- Base of a changeover switch's spring mechanism: carries the main shaft's rear bearing and stops the shaft at 90° each way. 8,000 a year.
- From the shaft axis, mm:
- Bush: 14 across, at 0, 0.
- Crank pin: 8 across, radius 36, passes through, pointing left at mid-swing. At the stops a hauled handle gives 45 N m / 0.036 m = 1,250 N.
- Pillars to a front plate: 6 mm ends at x -84, y ±33 and x 19, y ±23.
- Spring seat: tenon 24x4, right face at x -114, strip up to 0.2 over; two springs push it left with 940 N, shared with the front plate.
- Moulded frame: pegs 4.5 across at 36, 0 and -90, 17.5; 4.8 screws at x -105, y ±35 and x 37, y ±12; walls at y ±46 and x 43; posts 14 across at x -61, y ±50.2, beside the plate's edge.
- A cam slide runs 0.4 behind the plate.
- A crank guard's ledge hangs past the plate's upper edge at y 45.3, from x -2.6 to 27.1.

Every interface is a hole or slot in one plane, so the part is a flat stamping in 3 mm S235, 167 x 90 mm.

The crank pin runs in an arc slot 8.4 mm wide, and the slot's ends are the shaft's stops. This saves separate stops and puts them at the full 36 mm radius. The load there is 1,250/(8 x 3) = 52 MPa, which mild steel bears. The slot's centre line ends 0.3° short each way, because the pin moves 0.2 mm further into the wider round end.

The pillar holes are countersunk at the back, so that the pillars' heads stay flush and clear the cam slide 0.4 mm away.

One peg hole is round. The other is 1.5 mm longer along the plate, as two moulded pegs 127 mm apart will not hold an exact distance. The two screw holes at the right are open to the edge; closed, they would leave only 2.65 mm of metal. The seat's slot is 4.4 mm wide, for strip that runs over size.

The part in build123d (millimetres):

```python
"""Rear plate, its back at z = 0. The ends of the arc stop the crank pin 90 degrees each way from mid-swing."""

import math
from build123d import *

SIDES = (1, -1)
LARGE_CLEAR = 5.3
CASE_RIGHT = 47
THROW = 90  # degrees, from mid-swing to each stop
CRANK_RADIUS = 36
TRACK = 8.4
SLIDE_HALF = 45
PLATE_THICK = 3
PLATE_LEFT = -125
PILLAR_PAIRS = ((-84, 33), (19, 23))
PILLARS = [(x, s * y) for x, y in PILLAR_PAIRS for s in SIDES]
PILLAR_SPIGOT = 6
PILLAR_HEAD = 8
PLATE_SCREWS = [(-105, s * 35) for s in SIDES]
PLATE_PEGS = [(36, 0), (-90, 17.5)]
PLATE_PEG = 4.5
CASE_SCREWS = [(37, s * 12) for s in SIDES]
REAR_JOURNAL = 10
BUSH_WALL = 2
SNAP_SEAT_X = -114
SEAT_THICK = 4
SEAT_PLAY = 0.4  # in the plates' slots, for strip that is 0.2 over; the springs hold the seat on the far side
SEAT_TENON = 24
CUT = Mode.SUBTRACT


def rise(sketch, start, end, draft=0, mode=Mode.ADD, plane=Plane.XY, blend=0):
    solid = extrude(sketch, abs(end - start), dir=(0, 0, 1), mode=Mode.PRIVATE)
    if draft:
        solid = solid.solid().draft(solid.faces().filter_by(Plane.XY, reverse=True), Plane.XY, draft)
    if blend:
        solid = solid.solid().fillet(blend, solid.edges().group_by(Axis.Z)[-1])
    add(plane.offset(start).location * (solid if end > start else solid.mirror(Plane.XY)), mode=mode)


def oblong(x0, x1, y0, y1, radius=0):
    with BuildSketch() as sketch:
        with Locations(((x0 + x1) / 2, (y0 + y1) / 2)):
            Rectangle(abs(x1 - x0), abs(y1 - y0))
        if radius:
            fillet(sketch.vertices(), radius)
    return sketch.sketch


def outline(corners, radius=0):
    """A polygon; a third number on a corner is its own radius."""
    with BuildSketch() as sketch:
        with BuildLine():
            Polyline([corner[:2] for corner in corners], close=True)
        make_face()
        for x, y, *own in corners:
            if size := own[0] if own else radius:
                fillet(sketch.vertices().sort_by_distance((x, y, 0))[0], size)
    return sketch.sketch


def both_halves(upper):
    """The corners of an outline that is symmetric about the x axis."""
    return upper + [(x, -y, *own) for x, y, *own in reversed(upper)]


def block(x0, x1, y0, y1, start, end, radius=0, draft=0, mode=Mode.ADD, plane=Plane.XY, blend=0):
    rise(oblong(x0, x1, y0, y1, radius), start, end, draft, mode, plane, blend)


def posts(places, diameter, start, end, draft=0, mode=Mode.ADD, plane=Plane.XY, blend=0):
    long, standing = abs(end - start), (Align.CENTER, Align.CENTER, Align.MIN)
    with BuildPart(mode=Mode.PRIVATE) as post:
        if draft:
            Cone(diameter / 2, diameter / 2 - long * math.tan(math.radians(draft)), long, align=standing)
        else:
            Cylinder(diameter / 2, long, align=standing)
        if blend:
            fillet(post.edges().sort_by(Axis.Z)[-1], blend)
    add([plane.location * Pos(x, y, start) * Rot(0 if end > start else 180, 0, 0) * post.solid() for x, y in places], mode=mode)


def holes(places, diameter, start, end, draft=0, plane=Plane.XY, blend=0):
    posts(places, diameter, start, end, draft, CUT, plane, blend)


def arc_slot(radius, start, sweep, wide):
    with BuildSketch() as sketch:
        with BuildLine(mode=Mode.PRIVATE):
            path = CenterArc((0, 0), radius, start, sweep)
        SlotArc(path, wide)
    return sketch.sketch


AXIS = [(0, 0)]


def plate_holes(journal, outside, inside):
    holes(AXIS, journal + 2 * BUSH_WALL, outside, inside)
    holes(PILLARS, PILLAR_SPIGOT, outside, inside)
    holes(PILLARS, PILLAR_HEAD, outside, (outside + inside) / 2, 45)
    block(SNAP_SEAT_X - SEAT_THICK, SNAP_SEAT_X + SEAT_PLAY, -SEAT_TENON / 2 - 0.05, SEAT_TENON / 2 + 0.05, outside, inside, mode=CUT)


with BuildPart() as plate:
    rise(outline(both_halves([(PLATE_LEFT, 43), (-52, 43), (-44, SLIDE_HALF), (8, SLIDE_HALF), (42.3, 22)]), 3), 0, PLATE_THICK)
    rise(arc_slot(CRANK_RADIUS, 180.3 - THROW, 2 * THROW - 0.6, TRACK), 0, PLATE_THICK, mode=CUT)
    plate_holes(REAR_JOURNAL, 0, PLATE_THICK)
    holes(PLATE_SCREWS + CASE_SCREWS, LARGE_CLEAR, 0, PLATE_THICK)
    holes(PLATE_PEGS[:1], PLATE_PEG + 0.1, 0, PLATE_THICK)
    with BuildSketch():
        with Locations(PLATE_PEGS[1]):
            SlotCenterToCenter(1.5, PLATE_PEG + 0.1)
    extrude(amount=PLATE_THICK, mode=CUT)
    for x, y in CASE_SCREWS:
        block(x, CASE_RIGHT, y - LARGE_CLEAR / 2, y + LARGE_CLEAR / 2, 0, PLATE_THICK, mode=CUT)

result = plate.part
```
